A spraying drone hangs its tank, radars and pump on its four sloping legs, and this one piece should serve for all of them. From the axis of a leg, an aluminium tube 20 mm across with a 1.2 mm wall, the carried part offers a face 14 mm away with an M5 thread or bolt hole 21 mm to the side, and the leg has a 3.2 mm hole on the side opposite that face to fix height and turn. The worst load comes from the full tank, with the battery packs on it, in a hard landing, 80 N along the leg on each piece; mud and chemicals reach it, and eight per aircraft make 4,000 a year.

Everything but the holes is the same along the leg, so I extrude the section in 6063, saw it into 20 mm lengths and mill the slit afterwards. An extruded bore of this size can be 0.2 mm out, twice its play on the leg, so the die leaves it at 19.7 mm and it is reamed to 20.1 mm before the slit is milled. A 3 mm ring with a 20.1 mm bore slides on the leg, and a tab reaches out to the M5 hole.

A slit of 1.5 mm divides the tab into a front ear of 4.5 mm and a rear one of 7.5 mm. The M5 screw passes both and goes on into the carried part. One screw thus closes the ring and holds the load, which saves a second fastening at eight places. The rear ear's flat back lies 14 mm from the leg's axis, against the carried part.

The screw pulls on the front ear 8 mm out from the ring, so it may be tightened by only 1 N m beyond the torque that merely turns it, with threadlocker where it has no locking nut. That gives about 1 kN and bends the ear with 1,000 x 8/(20 x 4.5²/6) = 119 MPa, where 6063-T6 yields at about 170 MPa; the 4 N m or more that is usual for M5 would bend it for good. At a friction of 0.2, 1 kN still holds 200 N at the flat back, against the 80 N.

Friction alone could creep on a muddy leg. An M3 set screw in the ring, opposite the flat back, therefore stands in the leg's hole. If it took all 80 N it would press on the tube's wall with 80/(3 x 1.2) = 22 MPa, which is harmless. The set screw has nothing to tighten against, so threadlocker must keep it from shaking out.

The model, in CadQuery:

```python
"""Leg clamp."""

import cadquery as cq

CLEAR = {3: 3.4, 4: 4.5, 5: 5.5, 6: 6.6}  # clearance holes
LEG_D = 20
CLIP_L, CLIP_BACK, CLIP_TAB, CLIP_SCREW, CLIP_FACE, CLIP_SLIT, CLIP_SLIT_X = 20, 14, 27, 21, -0.5, 1.5, -6.5
CLIP_PLAY, CLIP_WALL = 0.1, 3  # a set screw in each clamp stands in a hole of the leg
CLIP_PEG = (LEG_D / 2 + CLIP_WALL, 0, 0)
CLIP_HEAD = (CLIP_FACE, CLIP_SCREW, 0)

tab = cq.Workplane("XY", origin=(-CLIP_BACK, -6, 0)).box(
    CLIP_BACK + CLIP_FACE, CLIP_TAB + 6, CLIP_L, centered=(False, False, True)
)
bore = cq.Workplane("XY").circle((LEG_D + CLIP_PLAY) / 2).extrude(CLIP_L, both=True)
slit = cq.Workplane("XY", origin=(CLIP_SLIT_X, 0, 0)).box(CLIP_SLIT, 40, 40, centered=(False, False, True))
screw = cq.Workplane("YZ", origin=CLIP_HEAD).circle(CLEAR[5] / 2).extrude(-20)
peg = cq.Workplane("YZ", origin=CLIP_PEG).circle(3 / 2).extrude(-2 * CLIP_WALL)

clamp = (
    cq.Workplane("XY")
    .circle(LEG_D / 2 + CLIP_WALL)
    .extrude(CLIP_L / 2, both=True)
    .union(tab)
    .cut(bore)
    .cut(slit)
    .cut(screw)
    .cut(peg)
)

result = clamp
```
